A toy-sized quadcopter needs four of these, so 200,000 a year. The shaft joins a gear to a propeller and turns at up to 7,500 rpm, carrying 5 mN m, 8 at peak, and a 0.6 N upward pull.

Measured from its lower end: a plastic gear with a 2.92 mm bore sits at 0 to 3.7 mm, pressed on. Ball bearings with a 3 mm bore sit at 4 to 6.5 and 18.5 to 21 mm; they go on by a light push. The propeller's hub starts at 21 mm. Its bore is 3.04 mm and D-shaped from 26 to 32 mm, with the flat 1.22 mm from the axis. An M1.6 x 6 screw holds it, with its head bearing at 35 mm.

In a crash the propeller is knocked sideways, up to 20 mm above the upper bearing. Every gram counts in flight.

The bearings fix the diameter at 3 mm, so the material decides the mass. In aluminium 6061-T6 the shaft weighs 0.6 g; steel would be 1.7 g. A solid 3 mm section yields at 276 MPa × 2.65 mm³ = 0.73 N m, which is about 37 N at 20 mm above the upper bearing.

It is 32 mm long, turned from bar at both ends and then ground, because the bearings need a true, smooth seat. The foot has a straight knurl to grip the gear: a smooth foot would hold it by friction alone, which fades as the plastic creeps. The knurl's 20 grooves are 0.2 mm deep. They are rolled before the grinding, which brings the ridges to 3 mm, so that these bite 0.04 mm into the gear's bore all round. The knurl takes the lowest 3.4 mm and no more, as the lower bearing starts at 4 mm.

A flat 0.3 mm deep and 6.5 mm long turns the propeller, so the screw carries no torque. The screw reaches 3 mm into the shaft. The M1.6 thread is 4 mm deep in a hole of 5.2 mm, which ends well above the upper bearing and leaves the most bent section solid. Both ends have a 0.3 mm chamfer to lead into gear and propeller.

The model, in CadQuery:

```python
"""Propeller shaft, knurled at its foot for the gear, with a flat and a threaded hole for the propeller. The thread's turns are not modelled."""

import cadquery as cq

SHAFT_D = 3
SHAFT_LONG = 32
KNURL_LONG = 3.4
KNURL_DEEP = 0.2
KNURL_GROOVES = 20
FLAT_LONG = 6.5
FLAT_DEEP = 0.3
SHAFT_CHAMFER = 0.3
TAP_D = 1.6
TAP_DEEP = 4
TAP_DRILL = 1.25
DRILL_DEEP = 5.2

shaft = (
    cq.Workplane("XY")
    .circle(SHAFT_D / 2)
    .extrude(SHAFT_LONG)
    .edges("%CIRCLE")
    .chamfer(SHAFT_CHAMFER)
)

# the knurl's V-grooves; its ridges keep the shaft's diameter
grooves = (
    cq.Workplane("XY")
    .polarArray(SHAFT_D / 2, 0, 360, KNURL_GROOVES)
    .polygon(4, 2 * KNURL_DEEP)
    .extrude(KNURL_LONG)
)
shaft = shaft.cut(grooves)

shaft = (
    shaft.faces(">Z")
    .workplane(origin=(0, 0, SHAFT_LONG))
    .cboreHole(TAP_DRILL, TAP_D, TAP_DEEP, DRILL_DEEP)
)

flat = (
    cq.Workplane("XY")
    .box(1, SHAFT_D, FLAT_LONG, centered=(False, True, False))
    .translate((SHAFT_D / 2 - FLAT_DEEP, 0, SHAFT_LONG - FLAT_LONG))
)
result = shaft.cut(flat)
```
